Closes the bearing room at the discharge end of a screw compressor and keeps the thrust bearings' outer rings in.

Datum: male rotor's axis on the joint face; (across, up) in mm, the female axis at (63, 0).

- Outer rings, flush with the joint: 62 mm outside and 49 inside (male), 47 and 37.6 (female). Shims set their end play to 0.02 mm at most.
- Lock nuts: 38 and 32 mm wide; the shafts end 15 and 12 mm beyond the joint.
- 3 mm pins at (0, 30.3) and (63, 22.8) stop the rings turning and stand 2.5 mm proud.
- M8 screws: (−56, 0), (−29, 45), (27, 50), (83, 45), (110, 0), (75, −48.5), (27, −50), (−21, −48.5).
- Oil arrives through a 5 mm hole at (82, −39) and must reach the bearings; it drains at (37, 19).
- Worst pressure inside: 12.5 bar. Hot oil.
- Show the direction of rotation: seen from outside, with the female axis on the right, the male rotor turns counter-clockwise.
- 1,500 a year.

The 0.02 mm of ring play only holds if the cover lies metal to metal, so there is no gasket, only liquid sealant on a milled face. Grey iron, sand cast, gives a stiff cover with its hollow and bosses in one piece. It parts on the joint face and has at least 1.5° of draft.

- **Hollow.** Its edge has radii of 25 and 19 mm round the two axes. The rim therefore covers the outer rings by 6 and 4.5 mm and stays off the balls. It is 26.5 mm deep and clears the longer shaft by 11.5 mm.
- **End wall.** It is 9 mm thick over a span of 49 mm: 1.25 × 49² / (2 × 9²) = 19 MPa.
- **Screws.** Eight bosses rise to 15 mm from a 9.5 mm flange and give the heads flat seats.
- **Oil.** A groove 6 mm wide and 3 mm deep leads from the supply hole into the hollow.
- **Arrow.** It is cast on, so it cannot come off. It stands at (57, 0), to the right of the male axis, and points up, which is counter-clockwise. Pointing down it would show clockwise, and a motor connected to match it would drive the rotors backwards.

The part in CadQuery (millimetres):

```python
"""End cover."""

import math
import cadquery as cq

DRAFT = 1.5
CLEARANCE = {4: 4.5, 5: 5.5, 6: 6.6, 8: 9, 10: 11}
CENTRES = 63
MALE_THRUST, FEMALE_THRUST = (25, 62, 17), (20, 47, 14)  # QJ305, QJ204; under 2.2 kN at top speed the male one lasts 21,000 hours
THRUST_ROOM = 1
THRUST_PIN = (3, 8, 5.5)
COVER_Y = 27  # middle of the end cover
COVER_T, COVER_BOSS, COVER_DOME, COVER_WALL = 9.5, 15, 35.5, 9
COVER_ARROW = [(0, 12), (-7, 1), (-2.5, 1), (-2.5, -11), (2.5, -11), (2.5, 1), (7, 1)]  # cast on, for the way of turning; right of the male axis, up is counter-clockwise
COVER_SCREWS = [(COVER_Y + y, z) for y, z in ((-56, 45), (0, 50), (56, 45), (83, 0), (48, -48.5), (0, -50), (-48, -48.5), (-83, 0))]
OIL_GALLERY = (82, -39)
OIL_GROOVE = (6, 3)  # width and depth
GALLERY_FEED = (OIL_GALLERY, (70, -14))


def polar(r, angle):
    return r * math.cos(math.radians(angle)), r * math.sin(math.radians(angle))


def slope(height, draft=DRAFT):
    return height * math.tan(math.radians(draft))


def boss(d, height, draft=DRAFT):
    """A cast boss along x that has this diameter at its tip."""
    return (
        cq.Workplane("XY")
        .polyline([(0, 0), (0, d / 2 + slope(height, draft)), (height, d / 2), (height, 0)])
        .close()
        .revolve(360, (0, 0, 0), (1, 0, 0))
    )


def cover_outline():
    """The flange of the end cover: y and z."""
    half = [(0, 60), (57, 56), (66, 49), (92, 0), (58, -54), (48, -59), (0, -60)]
    radii = (14, 95, 80, 18)
    left = [(COVER_Y - y, z) for y, z in half]
    right = [(COVER_Y + y, z) for y, z in reversed(half)]
    shape = cq.Workplane("YZ").moveTo(*left[0]).lineTo(*left[1])
    for p, r in zip(left[2:], radii):
        shape = shape.radiusArc(p, -r)
    shape = shape.lineTo(*right[0]).lineTo(*right[1])
    for p, r in zip(right[2:], reversed(radii)):
        shape = shape.radiusArc(p, -r)
    return shape.close().val()


def twin_outline(x, male_r, female_r):
    """Two circles on the rotors' axes and their tangents."""
    lean = math.degrees(math.acos((male_r - female_r) / CENTRES))
    (a, b), (c, d) = polar(male_r, lean), polar(female_r, lean)
    return (
        cq.Workplane("YZ", origin=(x, 0, 0))
        .moveTo(a, b)
        .threePointArc((-male_r, 0), (a, -b))
        .lineTo(CENTRES + c, -d)
        .threePointArc((CENTRES + female_r, 0), (CENTRES + c, d))
        .close()
        .val()
    )


def oil_groove(start, end):
    (y0, z0), (y1, z1) = start, end
    return (
        cq.Workplane("YZ")
        .center((y0 + y1) / 2, (z0 + z1) / 2)
        .slot2D(math.hypot(y1 - y0, z1 - z0) + OIL_GROOVE[0], OIL_GROOVE[0], math.degrees(math.atan2(z1 - z0, y1 - y0)))
        .extrude(OIL_GROOVE[1])
    )


THRUST_AXES = ((0, MALE_THRUST), (CENTRES, FEMALE_THRUST))
THRUST_PINS = [(y, d / 2 + THRUST_ROOM - 0.2 - THRUST_PIN[0] / 2) for y, (_, d, _) in THRUST_AXES]


def cover_hollow():
    """The room round the lock nuts; its rim keeps the outer rings of the thrust bearings in."""
    rims = [twin_outline(x, 25 - slope(x), 19 - slope(x)) for x in (0, COVER_DOME - COVER_WALL)]
    return cq.Workplane(obj=cq.Solid.makeLoft(rims, True)).faces(">X").edges().fillet(5)


def cover_body():
    """The outside of the end cover as cast, parted on its joint face."""
    foot = cq.Sketch().rect(130, 70).vertices().fillet(70 / 2 - 2)
    top = cq.Sketch().rect(119, 60).vertices().fillet(60 / 2 - 2)
    dome = (
        cq.Workplane("YZ", origin=(COVER_T, COVER_Y, 0))
        .placeSketch(foot, top.moved(cq.Location((0, 0, COVER_DOME - COVER_T))))
        .loft(ruled=True)
        .faces(">X")
        .edges()
        .fillet(3)
    )

    rim = cover_outline()
    drafted = rim.offset2D(-slope(COVER_T))[0].moved(cq.Location((COVER_T, 0, 0)))
    body = dome.union(cq.Workplane(obj=cq.Solid.makeLoft([rim, drafted], True)))
    body = body.edges(
        cq.selectors.BoxSelector((COVER_T - 0.1, COVER_Y - 66, -36), (COVER_T + 0.1, COVER_Y + 66, 36))
    ).fillet(3)

    screw_boss = boss(15, COVER_BOSS - COVER_T, 2 * DRAFT)
    for y, z in COVER_SCREWS:
        body = body.union(screw_boss.translate((COVER_T, y, z)))
    body = body.edges().filter(lambda e: e.IsClosed() and abs(e.Center().x - COVER_T) < 0.1).fillet(2)

    # pad for the type number
    pad = (
        cq.Workplane("YZ", origin=(COVER_DOME, COVER_Y - 17, 0))
        .placeSketch(cq.Sketch().rect(42, 22).vertices().fillet(2))
        .extrude(1, taper=30)
    )
    arrow_foot = cq.Workplane("YZ", origin=(COVER_DOME, COVER_Y + 30, 0)).polyline(COVER_ARROW).close().val()
    arrow_top = arrow_foot.offset2D(-slope(1, 30), "intersection")[0].moved(cq.Location((1, 0, 0)))
    arrow = cq.Workplane(obj=cq.Solid.makeLoft([arrow_foot, arrow_top], True))
    return body.union(pad).union(arrow)


screw_holes = cq.Workplane("YZ").pushPoints(COVER_SCREWS).circle(CLEARANCE[8] / 2).extrude(COVER_BOSS)
pin_holes = (
    cq.Workplane("YZ")
    .pushPoints(THRUST_PINS)
    .circle(THRUST_PIN[0] / 2)
    .extrude(THRUST_PIN[2])
)
pin_reliefs = (
    cq.Workplane("YZ")
    .pushPoints(THRUST_PINS)
    .circle((THRUST_PIN[0] - 0.2) / 2)
    .extrude(THRUST_PIN[2] + 1)
)

cover = (
    cover_body()
    .cut(cover_hollow())
    .cut(oil_groove(*GALLERY_FEED))
    .cut(screw_holes)
    .cut(pin_holes)
    .cut(pin_reliefs)
)

result = cover
```
